Eight motor circuits, two battery strings and three small supplies of a drone share one negative terminal. It lies level in the equipment bay. Datum: the bay's centre; angles from the x axis. All terminals are on one circle, 38 mm from the centre, and are screwed from above.
- Motor leads, M5 lugs: every 45° from 0°, 56 A each at full throttle.
- Battery leads, M6 lugs: 67.5° and 292.5°.
- Board returns, M4 lugs: 210°, 240° and 255°.
- Three nylon pillars below, for 2.9 mm tapping screws: 112.5°, 195° and 337.5°.
- Other hardware leaves free the space between radii of 25 and 55 mm.
- Vibration, and some damp. 50 a year.

A ring gives every motor two ways to the batteries. I laser-cut it from copper, between radii of 32 and 44 mm, and tin it so that the contacts stay clean in damp air.

The current is highest beside a battery lead. With all motors at full throttle, two and a half of them draw through one side of it, 140 A. The M6 hole leaves 6 mm of the 12 mm width, and at 4.76 mm thick that is 28.6 mm², or 4.9 A/mm², for short spells.

The thickness also makes the threads. The holes are tapped straight into the ring, and M5 gets six turns, so there are no nuts to hold underneath. Three plain 3.4 mm holes take the pillars' screws.

CAD program (build123d, mm):

```python
"""Minus bus."""

import math
from build123d import *

def sin(degrees):
    return math.sin(math.radians(degrees))


def cos(degrees):
    return math.cos(math.radians(degrees))


def polar(r, angle):
    return r * cos(angle), r * sin(angle)


ARMS = 8
ARM_STEP = 360 / ARMS
ARM_ANGLES = [ARM_STEP * k for k in range(ARMS)]
CLEAR = {2.5: 2.9, 3: 3.4, 4: 4.5, 5: 5.5}  # clearance holes
FACE_ANGLES = [ARM_STEP * (k + 0.5) for k in range(ARMS)]
BUS_T, BUS_PLUS, BUS_MINUS = 4.76, (58, 70, 17), (32, 44, 29)
BUS_FEEDS = {BUS_PLUS: [FACE_ANGLES[k] for k in (7, 0)], BUS_MINUS: [FACE_ANGLES[k] for k in (6, 1)]}
BUS_PILLARS = {BUS_PLUS: [FACE_ANGLES[k] for k in (1, 4, 6)], BUS_MINUS: [FACE_ANGLES[2], 195, FACE_ANGLES[7]]}
BUS_BOARD = {BUS_PLUS: (236, 248, 304), BUS_MINUS: (210, 240, 255)}  # a pair of leads for each of the power board's rails


def bus_spots(ring, angles):
    return [polar((ring[0] + ring[1]) / 2, a) for a in angles]


def bus_taps(ring):
    """The tapped holes by their size: fuses and the arms' leads, battery feeds, the power board's returns."""
    board = bus_spots(ring, BUS_BOARD[ring])
    return {5: bus_spots(ring, ARM_ANGLES) + board * (ring == BUS_PLUS), 6: bus_spots(ring, BUS_FEEDS[ring]), 4: board * (ring == BUS_MINUS)}


ring = BUS_MINUS

with BuildPart() as bar:
    with BuildSketch():
        Circle(ring[1])
        Circle(ring[0], mode=Mode.SUBTRACT)
        for d, spots in (*bus_taps(ring).items(), (CLEAR[3], bus_spots(ring, BUS_PILLARS[ring]))):
            with Locations(*spots):
                Circle(d / 2, mode=Mode.SUBTRACT)
    extrude(amount=BUS_T)

result = bar.part
```
